A rubber impeller cannot grip a shaft by itself. This part goes inside it and carries the drive.

Datum: the shaft's axis, midway between the two fixed end plates.

- Shaft: stainless, 10 mm in diameter, with one flat 4 mm from the axis, which runs from the free end to 0.5 mm short of the rear plate.
- End plates: 22 mm apart. The part must never touch them.
- Impeller: its rubber sleeve is 22 mm outside and needs at least 3 mm of rubber over your part, to which it is cured.
- Torque: 0.4 N·m running at 2,800 rpm, 2 N·m if the impeller sticks.
- The impeller is renewed by hand, so it must slide off the shaft.
- It sits in sewage and salt water.

Yearly need: 20,000.

The shaft's flat calls for a D-shaped bore. It is 10.06 mm, with the flat 4.03 mm from the axis, so the hub slides on and off by hand yet cannot slip round.

Length comes from the plates: 20 mm leaves 1 mm free at each end. With the pressure rising toward the edge of the flat, 3 mm from its middle, 2 N·m gives 2,000 x 3 / (20 x 3²) = 33 MPa at the peak, which brass carries easily.

The outside is 15 mm. That leaves 3.5 mm of rubber under the 22 mm sleeve and a wall of 2.5 mm round the bore.

Free-cutting brass bar suits it: turned, knurled for the rubber, drilled and parted off in one run, then broached to the D. Brass also bonds well to rubber, though salt water slowly takes the zinc out of its bare faces. Both ends have 0.5 mm chamfers on the outside.

The part in CadQuery (millimetres):

```python
"""Impeller hub, built along z from one end face; the brief's datum lies on the axis at z = 10."""

import cadquery as cq

SHAFT_D, SHAFT_FLAT = 10, 4  # the flat's distance from the axis
FIT = 0.06  # play of the hub on the shaft, in diameter
HUB_D = 15
HUB_L = 20
HUB_EDGE = 0.5


def hub_bore():
    flat = (
        cq.Workplane("XY")
        .box(SHAFT_D, SHAFT_D, HUB_L, centered=(False, True, False))
        .translate((SHAFT_FLAT + FIT / 2, 0, 0))
    )
    return cq.Workplane("XY").circle((SHAFT_D + FIT) / 2).extrude(HUB_L).cut(flat)


def hub_blank():
    return (
        cq.Workplane("XY")
        .circle(HUB_D / 2)
        .extrude(HUB_L)
        .edges("%CIRCLE")
        .chamfer(HUB_EDGE)
    )


result = hub_blank().cut(hub_bore())
```
